- Keeps splashes and coffee dust (IP54) out of a robot joint, between its housing and a plastic cap.
- Housing rim: a round barrel, 117 mm outside with a wall of about 3.2 mm, cut off by a plane that leans 15° from square.
- Cap: follows the same leaning rim. Its own rim is 2.9 mm wide and reaches 0.8 mm out past the barrel. Four M3 screws pull it onto posts inside the barrel, which leave 1 mm between cap and rim.
- The cap comes off for service and goes back on, often overhead, so nothing loose may fall out.
- No screws pass through the joint face, and the cap's 2 mm plastic wall must not bow.
- 9,000 a year.

A round barrel cut at 15° has an oval rim, so a round ring would not follow it. I stretch the outline by 1 / cos 15°, which gives 121.1 by 117 mm outside. The band is 3.2 mm wide across the short axis, like the wall that it lies on. The cap's rim backs only the outer 2.1 mm of it, and that is the part that is glued and squeezed; the inner 1.1 mm stands free.

The posts fix the gap at 1 mm, so thickness alone sets the squeeze. At 1.5 mm the material gives up a third of its height. Solid rubber squeezed that far would push hard on a thin plastic cap held at only four points; soft foam doesn't.

The ring is die-cut from flat self-adhesive foam sheet. The foam must be closed-cell, as open cells would soak up splashes and let them through. The adhesive holds it to the cap's rim, so it comes away with the cap and can't drop into the joint. The outline is flat and has no holes, and one cut makes it.

The model, in CadQuery:

```python
"""Large gasket. Cut from self-adhesive foam, and stuck on the cap's rim."""

import math
import cadquery as cq

r = 58.5
slope = 15
GASKET_T = 1.5
GASKET_W = 3.2

stretch = 1 / math.cos(math.radians(slope))
gasket = (
    cq.Workplane("XY")
    .ellipse(r * stretch, r)
    .ellipse((r - GASKET_W) * stretch, r - GASKET_W)
    .extrude(GASKET_T)
)

result = gasket
```
